Keep falling objects out of the open top of a 12 kV breaker's epoxy pole, where live metal lies inside, and still let out the warm air that carries away up to 30 W. The pole's flat rim is 147 mm across outside and 135 inside; a rib 45 mm wide at the front ends 3 mm below the rim and stands out to 80 mm from the axis, and on the left and right a pocket 14 mm wide and 1.5 deep lies between 11 and 16 mm below the rim. The cubicle leaves 76 mm above the rim, the part goes on by hand without tools and must not feed a fire, and 9,000 are needed a year.

Toolless fitting, a fire rating and 9,000 pieces a year point to a moulding with its own hooks. Polycarbonate of grade V0 is tough enough for them.

The lid is a closed disc, 154 mm across and 2.5 thick, held 11 mm above the rim. Air leaves sideways through four windows, each 8 mm high and about 50 wide, 1,600 mm² in all. The lid overhangs them by 5 mm, so what falls from above lands clear.

Below the windows a ring rests on the rim, and its skirt surrounds the pole with 0.2 to 0.3 mm of play. A 46 mm notch in the skirt clears the front rib. Two hooks, left and right, catch 0.7 mm behind the pole's surface in the pockets.

The air windows open to the left and right, as do smaller ones above the hooks. So two slides form all of them, and the hooks' upper faces too.

CAD program (CadQuery, mm):

```python
"""Pole cap. z = 0 lies on the cylinder's rim; the air leaves between ring and lid."""

import math

import cadquery as cq

POLE_R = 73.5
POLE_TOP = 574
SPINE_W = 45
CAP_R, CAP_TOP, CAP_WALL = 77, 587.5, 2.5
CAP_SKIRT, CAP_CATCH, CAP_BARB_W = 6.5, 11.1, 6
CAP_BORE = (69.5, 69.3)  # radii at the rim and under the lid
CAP_NECK, CAP_RING = 72, 3  # outer radius of the posts between ring and lid, and the ring's thickness
BACK = (0, 1, 0)


def outline(corners):
    """A polygon; a third number rounds that corner."""
    points = [c[:2] for c in corners]
    sketch = cq.Sketch().polygon(points + points[:1])
    for c in corners:
        if len(c) > 2:
            corner = cq.selectors.NearestToPointSelector((c[0], c[1], 0))
            sketch = sketch.reset().vertices(corner).fillet(c[2])
    return sketch.reset()


def half_section(corners):
    """An outline of (radius, z) to revolve."""
    return cq.Workplane("XZ").placeSketch(outline(corners))


MOULD_R = 0.7


def cap_window(way):
    """Over each barb, so that a slide can form it."""
    length = 40
    spread = 2 * length * math.tan(math.radians(2))
    return (
        cq.Workplane(cq.Plane((way * (POLE_R - 1), 0, -CAP_CATCH / 2), BACK, (way, 0, 0)))
        .rect(CAP_BARB_W, CAP_CATCH)
        .workplane(offset=length)
        .rect(CAP_BARB_W + spread, CAP_CATCH + spread)
        .loft(ruled=True)
    )


lid = CAP_TOP - POLE_TOP - CAP_WALL
ring = [(CAP_BORE[0], 0), (POLE_R + 0.2, 0, MOULD_R), (POLE_R + 0.3, -CAP_SKIRT), (CAP_R - 0.5, -CAP_SKIRT), (CAP_R - 0.7, CAP_RING - 0.2, 0.5), (CAP_NECK, CAP_RING, MOULD_R)]
top = [(CAP_NECK, lid, MOULD_R), (CAP_R, lid + 0.2), (CAP_R - 0.1, lid + CAP_WALL, 1), (0, lid + CAP_WALL), (0, lid), (CAP_BORE[1], lid, CAP_WALL / 2)]
cap = half_section(ring + top).revolve(360, (0, 0, 0), (0, 1, 0))

vents = (
    cq.Workplane("XY", origin=(0, 0, CAP_RING))
    .polyline([(80, 7), (80, 57), (30, 55.75), (30, 8.25)])
    .close()
    .extrude(lid - CAP_RING)
    .mirror("XZ", union=True)
    .mirror("YZ", union=True)
)
cap = cap.cut(vents)

notch = SPINE_W / 2 + 0.5
cap = cap.cut(
    cq.Workplane("XZ", origin=(0, -68, 0))
    .polyline([(-notch - 0.2, -CAP_SKIRT), (notch + 0.2, -CAP_SKIRT), (notch, 0), (-notch, 0)])
    .close()
    .extrude(10)
)  # clears the spine
cap = cap.cut(
    cq.Workplane("XY")
    .polyline([(-40, -71), (0, -72.5), (40, -71), (40, -80), (-40, -80)])
    .close()
    .extrude(CAP_RING + MOULD_R)
)

for s in (-1, 1):
    tongue = cq.Workplane("XY", origin=(s * (POLE_R + 1.5), 0, -CAP_SKIRT)).rect(2.4, 12).extrude(-9, taper=1)
    barb = [(POLE_R + 1, -CAP_CATCH), (POLE_R - 0.7, -CAP_CATCH), (POLE_R - 0.65, -CAP_CATCH - 0.6), (POLE_R + 0.6, -15), (POLE_R + 1, -15)]
    hook = (
        cq.Workplane("XZ")
        .polyline([(s * r, z) for r, z in barb])
        .close()
        .extrude(CAP_BARB_W / 2 - 0.2, both=True)
    )
    cap = cap.union(tongue).union(hook).cut(cap_window(s))

result = cap
```
